In a 12-channel pipette each cylinder is held down by a spring. This part is what the springs push against. Datum: the springs' upper ends, at the row's middle; millimetres.

- Springs: 9 pitch, Ø7.2 inside, Ø8.6 outside, up to 7.9 N each, at the end of the lift.
- Sleeves on the cylinders: Ø6.94 at the top, reaching z = 1. Guide them, and stop their lift after 2.5. Pistons, Ø5, run through them.
- Four posts end at z = 0, with 1.9 holes for 2.2 tapping screws (heads Ø4.2, 1.8 high), at ±(18, 5.6) and ±(36, −5.6).
- Ejector rods: heads Ø4.2 need guiding at ±(27, −5.4), between z = 5.6 and −0.5.
- The crossbar above comes down to z = 4.7. Its screw heads, Ø4.2, reach z = 2.9 at ±(9, 5.9), ±(27, 5.9) and ±(45, 5.9). Its bosses, Ø6.6, pass through at ±(36, 6.6), and its skirts at y = ±8.9.
- Steam at 121 °C.
- 5,000 a year.

Twelve springs push up with 12 × 7.9 = 95 N, and little height is free under the crossbar. So the part is a 1.4 mm deck with a ridge along the row, 4.4 mm high in all. The ridge ends 0.3 mm under the crossbar at the bottom of its stroke. Beside it the deck stays thin, where screw heads need the room. The ridge also stiffens the ends: two springs beyond the last post bend the shelf there with 7.9 × (4.5 + 13.5) = 142 N mm.

Each sleeve has a socket 3.5 mm deep: 1 mm of engagement and 2.5 mm of lift. A 0.9 mm roof then stops it, with a 5.6 mm hole for the piston. The sockets narrow from 7.24 to 7.17 mm, which is their draft.

Two 4.45 mm eyes guide the rod heads over the ridge's full height. The crossbar's bosses pass through notches 7.1 mm wide, open at the edge because the deck is only 17.2 mm wide.

Injection moulded PPS-GF40 stays stiff in steam.

The part in CadQuery (millimetres):

```python
"""Spring shelf. Its sockets guide the cylinders' sleeves and end their lift; two eyes guide the ejector rods.

The brief's z = 0, the springs' upper ends, is at SHELF_Z0 = 94 here.
"""

import cadquery as cq

CHANNELS, PITCH = 12, 9  # one row of a 96-well plate
ROW = [(k - (CHANNELS - 1) / 2) * PITCH for k in range(CHANNELS)]
CONE_LIFT = 2.5
CLEAR = 2.4
EJECTOR_L = 109
SHELF_Z0, SHELF_T, SHELF_Z1, SHELF_W, SLEEVE_D, SLEEVE_IN = 94, 1.4, 98.4, 17.2, 7, 1
PISTON_D = 5
COMB_NOTCH = 7
ROD_HEAD_D = 4.2
RODS = [(s * 3 * PITCH, -s * 5.4) for s in (1, -1)]
GUIDES = [(s * 4 * PITCH, s * 6.6) for s in (1, -1)]
POSTS = [(s * k * PITCH, s * y) for s in (1, -1) for k, y in ((2, 5.6), (4, -5.6))]
SOCKETS = [(x, 0) for x in ROW]


def peg(x, y, height, d0, d1):
    """A round hole up from the shelf's underside, tapering from d0 to d1."""
    return cq.Solid.makeCone(d0 / 2, d1 / 2, height, cq.Vector(x, y, SHELF_Z0), cq.Vector(0, 0, 1))


plate = (
    cq.Workplane("XY", origin=(0, 0, SHELF_Z0))
    .rect(EJECTOR_L + 1, SHELF_W)
    .extrude(SHELF_T)
    .edges("|Z")
    .fillet(1.5)
)

rib_profile = (
    cq.Sketch()
    .rect(ROW[-1] - ROW[0], 6.4)
    .push(SOCKETS)
    .circle(SLEEVE_D / 2 + 1.1)
    .reset()
    .push(RODS)
    .circle(ROD_HEAD_D / 2 + 1.05)
    .reset()
    .clean()
)
rib = (
    cq.Workplane("XY", origin=(0, 0, SHELF_Z0 + SHELF_T))
    .placeSketch(rib_profile)
    .extrude(SHELF_Z1 - SHELF_Z0 - SHELF_T)
)
shelf = plate.union(rib)

bores = (
    cq.Workplane("XY", origin=(0, 0, SHELF_Z0))
    .pushPoints(SOCKETS)
    .circle((PISTON_D + 0.6) / 2)
    .extrude(SHELF_Z1 - SHELF_Z0)
)
shelf = shelf.cut(bores)
for x, y in SOCKETS:
    shelf = shelf.cut(peg(x, y, SLEEVE_IN + CONE_LIFT, SLEEVE_D + 0.24, SLEEVE_D + 0.17))

for places, d in ((RODS, ROD_HEAD_D + 0.25), (GUIDES, COMB_NOTCH + 0.1), (POSTS, CLEAR)):
    for x, y in places:
        shelf = shelf.cut(peg(x, y, SHELF_Z1 - SHELF_Z0, d + 0.08, d))

result = shelf
```
